Datum: gantry axis z = 0, front face of the beam y = 0, the room toward −y.

- Job: lines the arched opening in a sliding saddle's front, so that nobody sees or reaches into the hollow behind it.
- Saddle: a folded steel shell. The front wall's inner face is at y = −125, its side walls' inner faces are at x = ±226, and its inner corners have a 20 mm radius.
- Opening: 350 wide, from the lower edge at z = 290 up to z = 520, with 70 mm corner radii.
- The saddle travels 260 down and 140 up. The opening then passes round a fixed dial of 320 mm diameter on the axis.
- A scale 3 mm thick lies on the beam's face and must not be touched.
- On each side of the scale the beam's face has an open upright slot, from x = ±32.5 to ±95 and from z = 260 to 1070, in which the saddle's drive brackets run.
- Load: a leaning hand. 30 a year.

The lining has to follow the opening exactly, because the dial passes inside it. I put all the metal outside the opening's outline. The legs' inner faces then stay at x = ±175, 15 mm clear of the dial's 160 mm radius.

It is one strip of 4 mm S235, cut by laser and folded, which welds to the steel shell. The strip is 113 mm deep, from the front wall back to y = −12. That leaves 9 mm over the scale and, over the closed face, a gap of 12 mm, too narrow for a hand. But through the beam's slots, 62.5 mm wide, a hand could get behind the crown, and with the saddle right down a bare crown would stand at z = 260, level with the slots' lower ends, and crush it. So a bought safety edge, 25 mm wide, 10 mm high and 210 mm long, is glued under the crown's flat, flush with its rear edge, and wired to stop the saddle. It spans both slots, and with the saddle right down it still hangs 250 − 160 = 90 mm over the dial. Its lead goes up into the hollow through an 8 mm hole in the crown, with a rubber grommet, and I ask the saddle's designer for a like hole in the shell's side wall to lead it out. Of the beam's designer I ask a folding bellows behind the beam's face, 250 mm wide to cover both slots, 20 mm deep and held in guides at its sides. It runs from z = 200, below the slots, up to the brackets' lower edges and follows their 260 + 140 = 400 mm of travel, so that no hand gets through.

At the bottom the strip turns outward in two feet that reach the side walls and close the hollow from below. Their front corners are cut off by 20 x 20 mm to clear the shell's inner radius. The crown's corners are formed to 70 mm, like the opening.

The part in build123d (millimetres):

```python
"""Saddle arch."""

import math
from build123d import *

SADDLE_HALF = 236
SADDLE_T = 10
ARCH_HALF = 175
ARCH_R = 70
ARCH_T = 4
UPPER_FRONT = -135
UPPER_R = 30
UPPER_LOW = 290
UPPER_ARCH = 520
EDGE_LEAD = (8, -90, -50)  # hole for the lead of the safety edge, which is glued under the crown from y = -37 to -12: diameter, x, y
Z = Vector(0, 0, 1)
SIDES = (1, -1)


def outline(points):
    """A closed outline through (u, v), or (u, v, radius) where the corner is rounded."""
    spots, ends, edges = [Vector(p[0], p[1]) for p in points], [], []
    for k, p in enumerate(points):
        here = spots[k]
        if len(p) < 3 or not p[2]:
            ends.append((here, None, here))
            continue
        back, on = (spots[k - 1] - here).normalized(), (spots[(k + 1) % len(spots)] - here).normalized()
        half = math.acos(back.dot(on)) / 2
        ends.append((here + back * (p[2] / math.tan(half)), here + (back + on).normalized() * (p[2] / math.sin(half) - p[2]), here + on * (p[2] / math.tan(half))))
    for (a, mid, b), (nxt, _, _) in zip(ends, ends[1:] + ends[:1]):
        if mid is not None:
            edges.append(Edge.make_three_point_arc(a, mid, b))
        if (nxt - b).length > 1e-6:
            edges.append(Edge.make_line(b, nxt))
    return Face(Wire(edges))


def disc(d, u=0, v=0):
    return Face(Wire.make_circle(d / 2, Plane((u, v, 0))))


def both_halves(points):
    """The right half of an outline, followed by its mirror image."""
    return [*points, *[(-p[0], *p[1:]) for p in points[::-1]]]


def inset(points, t):
    """The line that runs t to the left of a line with rounded corners."""
    spots, out = [Vector(p[0], p[1]) for p in points], []
    ways = [(b - a).normalized() for a, b in zip(spots, spots[1:])]
    for p, spot, a, b in zip(points, spots, ways[:1] + ways, ways + ways[-1:]):
        moved = spot + Z.cross(a + b) * (t / (1 + a.dot(b)))
        out.append((moved.X, moved.Y, p[2] - math.copysign(1, a.cross(b).Z) * t if len(p) > 2 and p[2] else 0))
    return out


def bent(points, t):
    """The section of a bent sheet: one face runs through points, the metal lies on its left."""
    return outline([*points, *inset(points, t)[::-1]])


def prism(axis, start, end, shape, *cuts, mode=Mode.ADD):
    """Sketches a shape less its cut-outs and extrudes it along an axis. Its (u, v) are the other two axes, in their order."""
    low, high = sorted((start, end))
    plane = {"x": Plane.YZ.offset(low), "y": Plane.XZ.offset(-high), "z": Plane.XY.offset(low)}[axis]
    with BuildSketch(plane) as sketch:
        add(shape)
        if cuts:
            add(list(cuts), mode=Mode.SUBTRACT)
    extrude(sketch.sketch, amount=high - low, dir=plane.z_dir, mode=mode)


def cut(axis, start, end, *shapes):
    prism(axis, start, end, list(shapes), mode=Mode.SUBTRACT)


inside, corner = SADDLE_HALF - SADDLE_T, UPPER_R - SADDLE_T
with BuildPart() as strip:
    prism("y", UPPER_FRONT + SADDLE_T, -12, bent(both_halves([(inside, UPPER_LOW), (ARCH_HALF, UPPER_LOW, 10), (ARCH_HALF, UPPER_ARCH, ARCH_R)]), -ARCH_T))
    cut("z", UPPER_LOW, UPPER_LOW + ARCH_T, *[outline([(side * inside, UPPER_FRONT + SADDLE_T + corner), (side * inside, UPPER_FRONT + SADDLE_T), (side * (inside - corner), UPPER_FRONT + SADDLE_T)]) for side in SIDES])
    cut("z", UPPER_ARCH, UPPER_ARCH + ARCH_T, disc(*EDGE_LEAD))

result = strip.part
```
